On an outdoor robot's rocking beam, a slim box tube has to be joined end to end with a taller box that carries a wheel unit. The beam is 60 × 60 mm with 2.5 mm walls, the box 60 wide × 130 mm tall with 3 mm walls and 6 mm outer corners; both are S355 steel and share one centre line. This part closes the step between them. Up to 460 N m of bending about the level cross axis passes through the joint in ruts. Two cables, 9 and 7 mm thick, are drawn through along the centre line after welding. The yearly need is 20.

Both tubes are 60 mm wide, so their side walls line up and pass their share of the bending straight across. What is left is to tie in the beam's top and bottom walls, which end in the middle of the taller box, and to close that box. A flat plate does both, and laser cutting gives its outline and hole in one step.

The plate repeats the box's outline, 60 × 130 mm with 6 mm corners, so one seam can run all round. S355 matches its neighbours. It is 6 mm thick, twice the heavier wall, which leaves metal between the seams on its two faces.

The hole is 44 mm, inside the beam's 55 mm opening. It gives both cables room to be drawn, and 8 mm of plate remains at each side, 7 mm of it flat, to back the beam's wall. Left as the laser cuts them, its two rims would be sharp, and would cut into the cables as they are pulled through and later chafe them as the beam rocks. Both rims are therefore rounded to 1 mm, before the plate is welded in, while a cutter still reaches both faces.

The model, in CadQuery:

```python
"""Shoe neck."""

import cadquery as cq

BEAM = 60
SHOE_H = 130
SHOE_WALL = 3
SHOE_END = 6

result = (
    cq.Workplane("XY")
    .box(BEAM, SHOE_H, SHOE_END, centered=(True, True, False))
    .edges("|Z")
    .fillet(2 * SHOE_WALL)
    .faces(">Z")
    .workplane(origin=(0, 0, SHOE_END))
    .hole(44)
    .edges(cq.selectors.RadiusNthSelector(-1))
    .fillet(1)  # the cables rub on both rims of the hole
)
```
